A sample rack is dropped by hand onto a flat plastic deck, up to 5 mm off its place, and a guide along each long side must bring it home; two racks per machine make 600 guides a year. The rack's floor is a plate 336 mm wide, 382 mm long and 3 mm thick with 4 mm corner radii, its underside 17 mm above the deck, and a full rack weighs about 3 kg. Measured from the rack's centre, a 12 mm glass probe comes down beside it with its axis at 184.25 mm, to 23 mm above the deck, and another rack begins 204 mm behind; water and buffer get spilled here.

The probe decides the width. Its near side is 178.25 mm from the rack's centre, and a bar 14 mm wide with its outer face at 175.5 mm leaves 2.75 mm.

I mill the guide from PVC bar, which stands the spills. A rebate 17 mm above the deck forms a ledge 7 mm wide under the rack's floor, with a 1.5 mm chamfer on its edge. The wall behind it leaves the rack 0.5 mm of play, and the rebate is closed at both ends, so the same piece also locates the rack front to back.

Above the first 1.3 mm the walls flare outward by 5 mm at 30 degrees from upright, which catches a rack set down 5 mm off. That leaves a lip 2 mm wide at the side and 1.5 mm at the ends, 27 mm above the deck. Two M4 threads from below, 280 mm apart and 10 mm deep, end well under the ledge, so no screw shows where liquid collects.

The model, in build123d:

```python
"""Rack rail. The rack drops into the rebates of two rails; their flared walls lead it home from 5 mm aside.
The origin is on the deck, midway along the rail and under its upright wall, 168.5 mm from the rack's centre, which lies toward -x."""

import math
from build123d import *

UP = (0, 0, 1)
PITCH = {3: 0.5, 4: 0.7, 5: 0.8, 6: 1, 8: 1.25, 10: 1.5}
DECK_Z = 115
RACK_D = 382
RACK_R = 4
RACK_LEVELS = (132, 140, 170)  # undersides of the rack's floor and of two plates above it, on the scale of DECK_Z, the deck's top
RACK_RAIL_W, RACK_RAIL_H, RACK_RAIL_L, RACK_PLAY = 14, 27, 396, 0.5
FLARE, FLARE_ANGLE, LEDGE_CHAMFER = 5, 30, 1.5
FLARE_H = FLARE / math.tan(math.radians(FLARE_ANGLE))
RACK_RAIL_SCREW_Y = (-140, 140)


def block(xs, ys, zs, mode=Mode.ADD):
    """A box between two x, two y and two z."""
    with Locations((sum(xs) / 2, sum(ys) / 2, sum(zs) / 2)):
        Box(*(abs(b - a) for a, b in (xs, ys, zs)), mode=mode)


def rounds(points, way, d, length, mode=Mode.ADD):
    """Cylinders that start at the points and run along way."""
    with Locations(*[Plane(Vector(p), z_dir=way) for p in points]):
        Cylinder(d / 2, length, align=(Align.CENTER, Align.CENTER, Align.MIN), mode=mode)


def holes(points, way, d, depth):
    rounds(points, way, d, depth, Mode.SUBTRACT)


def tapped(points, way, m, depth):
    """Blind threads, with the tap drill two pitches deeper."""
    holes(points, way, m, depth)
    holes(points, way, round(m - PITCH[m] + 0.01, 1), depth + 2 * PITCH[m])


def rect(us, vs, radius=0, mode=Mode.ADD):
    """A rectangle between two u and two v of the open sketch."""
    with Locations((sum(us) / 2, sum(vs) / 2)):
        size = [abs(b - a) for a, b in (us, vs)]
        RectangleRounded(*size, radius, mode=mode) if radius else Rectangle(*size, mode=mode)


def rebate(z=RACK_LEVELS[0] - DECK_Z):
    with BuildSketch(Plane.XY.offset(z)) as plan:
        rect((-2 * RACK_RAIL_W, 0), (-RACK_D / 2 - RACK_PLAY, RACK_D / 2 + RACK_PLAY), RACK_R - 1.5)
    return plan.sketch


def ledge_edge():
    """The foot of the chamfer along the ledge."""
    with BuildSketch(Plane.XY.offset(RACK_LEVELS[0] - DECK_Z - LEDGE_CHAMFER)) as plan:
        rect((-2 * RACK_RAIL_W, -RACK_RAIL_W / 2), (FLARE - RACK_D / 2, RACK_D / 2 - FLARE), RACK_R - 1.5)
    return plan.sketch


with BuildPart() as rail:
    block((-RACK_RAIL_W / 2, RACK_RAIL_W / 2), (-RACK_RAIL_L / 2, RACK_RAIL_L / 2), (0, RACK_RAIL_H))
    extrude(rebate(), amount=RACK_RAIL_H, mode=Mode.SUBTRACT)
    extrude(rebate(RACK_RAIL_H - FLARE_H), amount=FLARE_H + 1, taper=-FLARE_ANGLE, mode=Mode.SUBTRACT)
    extrude(ledge_edge(), amount=LEDGE_CHAMFER + 1, taper=-45, mode=Mode.SUBTRACT)
    tapped([(0, y, 0) for y in RACK_RAIL_SCREW_Y], UP, 4, 10)

result = rail.part
```
